One of four swappable heads for a wooden robot, this one stands for "happy". A child should know it from the others with closed eyes, and its front must take a printed face.

Zero is the underside, on the neck's axis. A stud is fixed there by a tenon 9.9 mm across and 9.5 mm long, and the neck's 22.4 mm rim bears on the surface round it. A nose in front and an ear on each side are pegs 8.9 mm across, with 9 mm of shank to bury and a 6 mm dome outside.

The head may rise 79 mm at most, and depth including the nose is limited to 75 mm. Pegs must hold against 90 N. Weight limit 95 g; 20,000 a year.

A cube is easy to recognise by hand, gives a flat face for printing, and comes from square strip with hardly any waste. It is 45 mm each way in beech, about 60 g, with edges rounded to 1 mm.

Five grooves run from front to back across the top, 3 mm wide and 5 mm deep at 8 mm pitch. They give the fingers something to find. All the bars left standing are 5 mm wide. The strip is cut so that the grain stands upright; with level grain a bar could split off along it.

The stud's hole is 10 mm across and 10 mm deep, so its shoulder seats before the tenon bottoms. The peg holes are 9 mm across and 9 mm deep, at the middle of three faces. Glued there, a peg sees 90 / (π × 9 × 9) = 0.35 MPa.

The model, in build123d:

```python
"""Happy head."""

import math
from build123d import *

LEAD, SMALL_LEAD = 0.5, 0.3  # lead-in chamfers
DRILL_POINT = 118
ON_BASE = (Align.CENTER, Align.CENTER, Align.MIN)
BELOW = (Align.CENTER, Align.CENTER, Align.MAX)
STUD_TENON_D = 10
STUD_IN = 10
PEG_D = 9
PEG_IN = 9  # bare wood, for the glue
CUBE, CUBE_R = 45, 1
SLITS, SLIT_W, SLIT_DEPTH, SLIT_PITCH = 5, 3, 5, 8


def facing(origin, normal):
    return Location(Plane(origin, z_dir=normal))


def peg_places(out, z, lean=0):
    """The nose, the right ear and the left ear, on faces that lean back by lean."""
    return [Rot(0, 0, turn) * Pos(0, -out, z) * Rot(90 - lean, 0, 0) for turn in (0, -90, 90)]


UNDERSIDE = facing((0, 0, 0), (0, 0, -1))
CUBE_PEGS = peg_places(CUBE / 2, CUBE / 2)


def point_length(d):
    return d / 2 / math.tan(math.radians(DRILL_POINT / 2))


def bore(d, depth, lead=LEAD, pointed=False):
    """Cuts a blind hole down from each of the current places: flat from a Forstner bit, or pointed from a twist drill."""
    Cylinder(d / 2, depth, align=BELOW, mode=Mode.SUBTRACT)
    if lead:
        Cone(d / 2 - lead, d / 2 + lead, 2 * lead, align=BELOW, mode=Mode.SUBTRACT)
    if pointed:
        with Locations((0, 0, -depth)):
            Cone(0, d / 2, point_length(d), align=BELOW, mode=Mode.SUBTRACT)


with BuildPart() as head:
    Box(CUBE, CUBE, CUBE, align=ON_BASE)
    fillet(head.edges(), CUBE_R)
    with BuildSketch(Plane.XY.offset(CUBE)):
        with GridLocations(SLIT_PITCH, 0, SLITS, 1):
            Rectangle(SLIT_W, CUBE)
    extrude(amount=-SLIT_DEPTH, mode=Mode.SUBTRACT)
    with Locations(UNDERSIDE):
        bore(STUD_TENON_D, STUD_IN)
    with Locations(*CUBE_PEGS):
        bore(PEG_D, PEG_IN, SMALL_LEAD, pointed=True)

result = head.part
```
